A drone's rotor arm folds by hand through up to 95° about this pin, which must also hold the arm up in flight. It passes through two plates, each 3.04 mm thick with a reamed 8 mm hole, whose inner faces are 56 mm apart; between them turn two 10 mm thick lugs of the arm, centred 21.8 mm above and below the middle and lined with 8 mm plastic bushes. At peak thrust the arm puts 86 N m of bending into the pin, a hand knob sweeps round it 17 mm from its axis above the upper plate, spray and fertiliser reach it, and a workshop must be able to take it out to change an arm; 2,400 a year.

The bending moment reaches the plates as a pair of forces: 86 N m over the 59 mm between their middles is 1.46 kN each. Even if the arm's load acts at mid-lug, 7.7 mm from the plate's middle, the pin bends by 11.3 N m and sees 228 MPa. Cold-drawn 303 yields at about 400 MPa, resists the spray and turns well, so 8 mm is enough.

The shank is 7.96 mm, to slide through the reamed holes. A 13 mm head, 2.5 mm high, rests on the upper plate and stays well inside the knob's sweep.

Below the lower plate a 0.9 mm groove, 6 mm in diameter, takes a standard E-clip. It begins 62.28 mm under the head, 0.2 mm more than the stack, so the clip goes on without squeezing the plates. The clip only stops the pin lifting out, since the load is across it. A chamfered tip finds the bushes. The pin is turned from bar and passivated.

CAD program (FreeCAD, mm):

```python
"""Hinge pin. z = 0 is the underside of its head, on the upper plate; the shank points to -Z."""

import FreeCAD as App
import Part
from FreeCAD import Vector

PLATE = 3.04  # thickness of each plate
BAY = 56  # between the plates
HINGE_D = 8


def turned(profile):
    """Revolves (radius, height) points about the Z axis."""
    points = [Vector(radius, 0, height) for radius, height in profile]
    half = Part.Face(Part.makePolygon(points + points[:1]))
    return half.revolve(Vector(0, 0, 0), Vector(0, 0, 1), 360)


def sleeve(outside, bore, length):
    return Part.makeCylinder(outside / 2, length).cut(Part.makeCylinder(bore / 2, length))


PIN_GRIP, PIN_GROOVE, PIN_TIP, PIN_HEAD = BAY + 2 * PLATE + 0.2, 0.9, 2.5, (13, 2.5)
PIN_GROOVE_D = 6  # DIN 6799 size 6
HINGE_PIN_PROFILE = [(0, PIN_HEAD[1]), (PIN_HEAD[0] / 2 - 0.5, PIN_HEAD[1]), (PIN_HEAD[0] / 2, PIN_HEAD[1] - 0.5), (PIN_HEAD[0] / 2, 0),
                     (HINGE_D / 2 - 0.02, 0),
                     (HINGE_D / 2 - 0.02, 0.6 - PIN_GRIP - PIN_GROOVE - PIN_TIP), (HINGE_D / 2 - 0.6, -PIN_GRIP - PIN_GROOVE - PIN_TIP),
                     (0, -PIN_GRIP - PIN_GROOVE - PIN_TIP)]

piece = turned(HINGE_PIN_PROFILE)
groove = sleeve(HINGE_D, PIN_GROOVE_D, PIN_GROOVE).translated(Vector(0, 0, -PIN_GRIP - PIN_GROOVE))

result = piece.cut(groove)
Part.show(result)
```
